A hidden nut locks a switch carrier on a round barrel: it slides round a ring groove and is drawn outward by an M2.5 screw with 200 N. Taking one end wall of the groove as datum, the inside is 8 mm long and 15 mm across. It is open to the outside only from 1.5 to 5.5 mm, where the screw enters 4 mm from the datum, and the rails on both sides are resin. A neck 8.6 mm across fills the middle. Two such nuts share the groove and must come within 90 degrees of each other. The screw's tip reaches 4.9 mm from the axis. We will use 6,000 a year, at 5 to 60 °C.

The thread has to survive repeated setting, and the resin rails need a wide, even bearing. The block is therefore steel with a curved back of 7.5 mm radius that matches the rails.

It is 7.6 mm long, which leaves 0.2 mm at each end of the groove and reaches under both rails. The inside is hollowed to 4.5 mm radius and clears the neck by 0.2 mm. That leaves 3 mm of metal in the middle, and the screw engages about 2.6 mm of it, one thread diameter.

The width is 7.2 mm. The block cannot turn with the screw, since its corners meet the groove's end walls. Two blocks can come within 84 degrees.

The section is the same along the whole length, so the block is pressed lengthwise and sintered in stainless steel. The cross hole cannot be pressed that way and is drilled and tapped afterwards.

The model, in build123d:

```python
"""Holding block. The carrier's nut: it lies under both rails of the ring groove, and the screw draws it up against them.

x runs along the barrel's axis, away from the datum wall, with x = 0 at the screw, 4 mm from that wall; z runs outward from the axis.
"""

from build123d import *

MOULD_PLAY = 0.2
NECK_D = 8.6
RAIL_D = 15
CARRIER_M = 2.5
HOLDER_L, HOLDER_W, HOLDER_FOOT = 7.6, 7.2, 4
drilled = True

with BuildPart() as block:
    with BuildSketch(Plane.YZ):
        Circle(RAIL_D / 2)
        with Locations((0, HOLDER_FOOT)):
            Rectangle(HOLDER_W, RAIL_D, align=(Align.CENTER, Align.MIN), mode=Mode.INTERSECT)
        Circle(NECK_D / 2 + MOULD_PLAY, mode=Mode.SUBTRACT)
    extrude(amount=HOLDER_L / 2, both=True)
    if drilled:
        Hole(CARRIER_M / 2)

result = block.part
```
